- Carries the tyre of a small robot car and joins it to the drive shaft.
- Datum: wheel axis and the wheel's middle plane; distances are inboard, toward the car.
- Shaft: acetal, 5.4 mm across, 3.7 mm over two flats. Its tip is at 9.5 mm. A 6.8 mm shoulder at 18.1 mm is the stop.
- Gearbox face at 18.6 mm; car deck edge at 19.5 mm, above the axle.
- Tyre: elastic, 65 mm outside and 25.6 mm wide. Its two beads are 49.3 mm inside when relaxed and lie 9.5 to 11.45 mm either side of the middle plane.
- Load: 4.2 N on the tread, 0.12 N m of torque.
- Pupils push it on by hand and pull it off for storage or repair.
- 10,000 a year.

The shaft ends 9.5 mm short of the wheel's middle, so the hub must reach inboard. It is a tube, 8.4 mm across at its end, that runs to the shoulder at 18.1 mm.

ABS is moulded to shape, and the fit has to survive moulding scatter. The socket is therefore 0.2 mm wider than the shaft at its mouth, and only a 1 mm rib along each flat grips. The ribs stand 3.62 mm apart and crush by 0.08 mm in all. I estimate a push of about 50 N, to be tested.

The beads sit on 50.4 mm seats, which stretch them by 2 %, between lips 53 mm across. The bed between the seats is lower and is formed by two slides.

Five spokes join hub and barrel. Each is a channel with 1.3 mm walls, open to the inside, because solid 6 mm spokes would sink and cool slowly. The windows between them let the mould halves meet.

The part in CadQuery (millimetres):

```python
"""Rim. z = 0 is the wheel's middle plane; the outer face is +z. SHAFT_END and JOURNAL_END count from the gearbox's middle plane, 28 mm inboard."""

import math
import cadquery as cq

DRAFT = 1
TRACK = 145
RIM_HALF, LIP_R, LIP_T, SEAT_R, WELL_R, STEP_Z, BARREL_R = 13, 26.5, 1.5, 25.2, 23.4, 9.5, 22
RIM_WALL = 1.3
SPOKES, SPOKE_TIP, SPOKE_CROTCH_R, SPOKE_BACK, SPOKE_FACE = 5, 6, 10.3, 4, 11.5
RECESS_D, RECESS_Z, BOSS_D, BOSS_Z, HUB_D = 15, 6, 9.5, 9.5, 8.4
GEARBOX_Y = 44.5
SHAFT_D, SHAFT_FLATS, SHAFT_END = 5.4, 3.7, 18.5  # TT wheel shaft
JOURNAL_END = 9.9
HUB_END = GEARBOX_Y + JOURNAL_END - TRACK / 2
SOCKET_PLAY, CRUSH_RIB, PRESS = 0.2, 1, 0.08  # the rim grips the shaft by one rib on each flat, and goes on with about 50 N


def polar(radius, degrees):
    return radius * math.cos(math.radians(degrees)), radius * math.sin(math.radians(degrees))


def slope(height, degrees=DRAFT):
    return abs(height) * math.tan(math.radians(degrees))


def turned(points):
    """A section of (r, z) points, revolved about the z axis."""
    return cq.Workplane("XZ").polyline(points).close().revolve(360, (0, 0, 0), (0, 1, 0))


def rounds(d, z, draft=0):
    """Upright cylinder from z[0] to z[1]; with draft it is d across at z[0] and narrows toward z[1], or widens if it is negative."""
    return turned([(0, z[0]), (d / 2, z[0]), (d / 2 - slope(z[1] - z[0], draft), z[1]), (0, z[1])])


def shaft_section(z, less=0):
    """The TT wheel shaft: round with two flats."""
    r, y = (SHAFT_D - less) / 2, (SHAFT_FLATS - less) / 2
    x = math.sqrt(r**2 - y**2)
    return (
        cq.Workplane("XY", origin=(0, 0, z))
        .moveTo(-x, -y)
        .lineTo(x, -y)
        .threePointArc((r, 0), (x, y))
        .lineTo(-x, y)
        .threePointArc((-r, 0), (-x, -y))
        .close()
    )


def star(inset, crotch_r):
    """The five spokes in plan, running on into the barrel."""
    crotch = polar(SPOKE_CROTCH_R, 180 / SPOKES)
    lean = (crotch[1] - SPOKE_TIP / 2) / (BARREL_R - crotch[0])
    half = lambda x: SPOKE_TIP / 2 + lean * (BARREL_R - x) - inset * math.hypot(1, lean)
    root = half(0) / (lean + math.tan(math.pi / SPOKES))
    arm = [(root, -half(root)), (LIP_R, -half(LIP_R)), (LIP_R, half(LIP_R))]
    points = [
        polar(math.hypot(x, y), math.degrees(math.atan2(y, x)) + k * 360 / SPOKES)
        for k in range(SPOKES)
        for x, y in arm
    ]
    reach = 1.2 * SPOKE_CROTCH_R
    crotches = cq.selectors.BoxSelector((-reach, -reach, -1), (reach, reach, 1))
    return cq.Sketch().polygon(points + points[:1]).vertices(crotches).fillet(crotch_r).reset()


def spoke_dish(less, radius):
    """What lies under the dished face of the spokes."""
    return turned([(0, 0), (radius, 0), (radius, STEP_Z - less), (BARREL_R - 1, STEP_Z - less), (SPOKE_CROTCH_R, SPOKE_FACE - less), (0, SPOKE_FACE - less)])


lip, shoulder = RIM_HALF - LIP_T, STEP_Z - RIM_WALL
outside = [(WELL_R, shoulder - 0.05), (SEAT_R, shoulder), (SEAT_R, lip - 0.05), (LIP_R, lip), (LIP_R, RIM_HALF - 0.4), (LIP_R - 0.4, RIM_HALF), (SEAT_R - 0.6, RIM_HALF), (SEAT_R - 1.2, RIM_HALF - 1), (SEAT_R - 1.3, STEP_Z), (BARREL_R + 0.2, STEP_Z)]

# each spoke is a channel, open to the inside
hollow = (
    cq.Workplane("XY", origin=(0, 0, SPOKE_BACK))
    .placeSketch(star(RIM_WALL, 3 + RIM_WALL))
    .extrude(RIM_HALF, taper=DRAFT / 2)
    .intersect(spoke_dish(RIM_WALL, LIP_R))
    .intersect(rounds(2 * BARREL_R - 0.4, (SPOKE_BACK, RIM_HALF), draft=DRAFT))
)

rim = (
    cq.Workplane("XY", origin=(0, 0, SPOKE_BACK))
    .placeSketch(star(0, 3))
    .extrude(RIM_HALF, taper=DRAFT)
    .intersect(spoke_dish(0, WELL_R - 0.5))
    .cut(hollow)
    .union(turned([*outside, (BARREL_R, SPOKE_BACK), *[(r, -z) for r, z in reversed(outside)]]))
    .union(rounds(RECESS_D + 2 * RIM_WALL - 0.2, (SPOKE_FACE - 0.5, RECESS_Z - RIM_WALL), draft=3))
    .cut(rounds(RECESS_D, (SPOKE_FACE, RECESS_Z), draft=3))
    .union(rounds(BOSS_D, (RECESS_Z - 0.5, BOSS_Z), draft=DRAFT))
    .union(rounds(HUB_D, (HUB_END, RECESS_Z - 0.5), draft=-DRAFT))
)

socket_top = HUB_END + SHAFT_END - JOURNAL_END + 0.4
ribs = (
    cq.Workplane("XY", origin=(0, 0, HUB_END))
    .rarray(1, SHAFT_FLATS - PRESS + CRUSH_RIB, 1, 2)
    .rect(CRUSH_RIB, CRUSH_RIB)
    .extrude(socket_top - HUB_END)
)
rim = (
    rim.cut(shaft_section(HUB_END, -SOCKET_PLAY).extrude(socket_top - HUB_END, taper=DRAFT / 2))
    .union(ribs)  # the socket is clear of the shaft, but for a crush rib along each flat
    .cut(shaft_section(socket_top, PRESS).extrude(BOSS_Z - RIM_WALL - socket_top, taper=DRAFT / 2))
    .cut(shaft_section(HUB_END, -0.8).extrude(0.7, taper=35))
    .cut(rounds(1.8, (RECESS_Z, BOSS_Z)))
)

result = rim
```
